- Winds three wire tendons that close a robot's claw. Datum: end of the motor's collar, z along the shaft.
- Motor: 25-tooth spline, 5.9 mm across, 2.6 mm long, with an M3 thread in its centre.
- A fixed deck round the shaft reaches z = 3.6 and has an 11 mm hole.
- Tendons: 0.6 mm steel rope, arriving from three sides 120° apart, near z = 7. Each must be drawn in 11.6 mm by an 85° turn, with up to 16 N.
- Each rope is threaded from the claw side with a plain end, and its length is set on assembly.
- The closing fingers come within about 13 mm of the axis.
- Six a year; dusty.

Stroke over angle gives the drum: 11.6 mm in 85° needs a radius of 7.8 mm at the rope's middle, so the drum is 15 mm in diameter. That is 25 rope diameters, kind to the wire.

It is turned from 6061-T6 and the spline is broached. The hub is 10 mm, to pass the deck's hole, and leaves 2 mm of metal round the spline. The flanges are 19 mm in diameter. The 4 mm groove lets ropes lie side by side where they overlap.

A 7.4 mm bore from the outer end takes the centre screw and its washer. Its floor stands 0.2 mm above the spline's end, so the screw clamps the spool and not the shaft.

Three 1 mm holes lead from drum to bore. The rope's plain end comes through and gets a crimped 2.4 mm ball at the right length, which cannot pull back. The holes are countersunk outside, where the rope bends.

The part in FreeCAD (millimetres):

```python
"""Spool. The end of the motor's collar, the brief's datum, is at z = 14.4 here. Each tendon passes through the drum into the bore, where the ball on its end seats in the hole's mouth."""

import math
import FreeCAD as App
import Part
from FreeCAD import Vector

SPLINE_TEETH, SPLINE_D, SPLINE_ROOT, SPLINE_PLAY = 25, 5.9, 5.4, 0.04  # 25T servo spline
COLLAR_TOP = 14.4
LEAD_IN = 0.4
SPOOL_HUB, SPOOL_D, SPOOL_FLANGE_D, SPOOL_FLANGE, SPOOL_GROOVE, SPOOL_END, SPOOL_Z = 10, 15, 19, 1, 4, 2, 18.6
SPOOL_FLOOR = 17.2
SPOOL_BORE = 7.4
ANCHOR_HOLE = 1
ANCHOR_MOUTH = 2
TENDON_ANCHORS = (150, 270, 30)
SPOOL_TOP, ANCHOR_Z = SPOOL_Z + SPOOL_FLANGE + SPOOL_GROOVE + SPOOL_END, SPOOL_Z + SPOOL_FLANGE + SPOOL_GROOVE / 2


def sin(degrees):
    return math.sin(math.radians(degrees))


def cos(degrees):
    return math.cos(math.radians(degrees))


def spline_outline(play=0):
    points = []
    for k in range(2 * SPLINE_TEETH):
        radius, angle = (SPLINE_ROOT if k % 2 else SPLINE_D) / 2 + play, 180 * k / SPLINE_TEETH
        points.append(Vector(radius * cos(angle), radius * sin(angle), COLLAR_TOP))
    return points


def polygon(points):
    return Part.Face(Part.makePolygon(points + points[:1]))


def revolved(*profile):
    """A round solid about z from its (radius, z) outline."""
    return polygon([Vector(r, 0, z) for r, z in profile]).revolve(Vector(0, 0, 0), Vector(0, 0, 1), 360)


drum, end = SPOOL_Z + SPOOL_FLANGE, SPOOL_TOP - SPOOL_END
spool = revolved((0, COLLAR_TOP), (SPOOL_HUB / 2 - LEAD_IN, COLLAR_TOP), (SPOOL_HUB / 2, COLLAR_TOP + LEAD_IN), (SPOOL_HUB / 2, SPOOL_Z),
                 (SPOOL_FLANGE_D / 2, SPOOL_Z), (SPOOL_FLANGE_D / 2, drum), (SPOOL_D / 2, drum), (SPOOL_D / 2, end), (SPOOL_FLANGE_D / 2, end),
                 (SPOOL_FLANGE_D / 2, SPOOL_TOP), (SPOOL_BORE / 2, SPOOL_TOP), (SPOOL_BORE / 2, SPOOL_FLOOR), (0, SPOOL_FLOOR))
spool = spool.cut(polygon(spline_outline(SPLINE_PLAY)).extrude(Vector(0, 0, SPOOL_FLOOR - COLLAR_TOP)))
for anchor in TENDON_ANCHORS:
    outward = Vector(cos(anchor), sin(anchor), 0)
    mouth = outward * (SPOOL_D / 2) + Vector(0, 0, ANCHOR_Z)
    spool = spool.cut(Part.makeCylinder(ANCHOR_HOLE / 2, SPOOL_D / 2 - 1, mouth, -outward))
    spool = spool.cut(Part.makeCone(ANCHOR_MOUTH / 2, 0, ANCHOR_MOUTH / 2, mouth, -outward))  # 90 degree countersink

result = spool
Part.show(result)
```
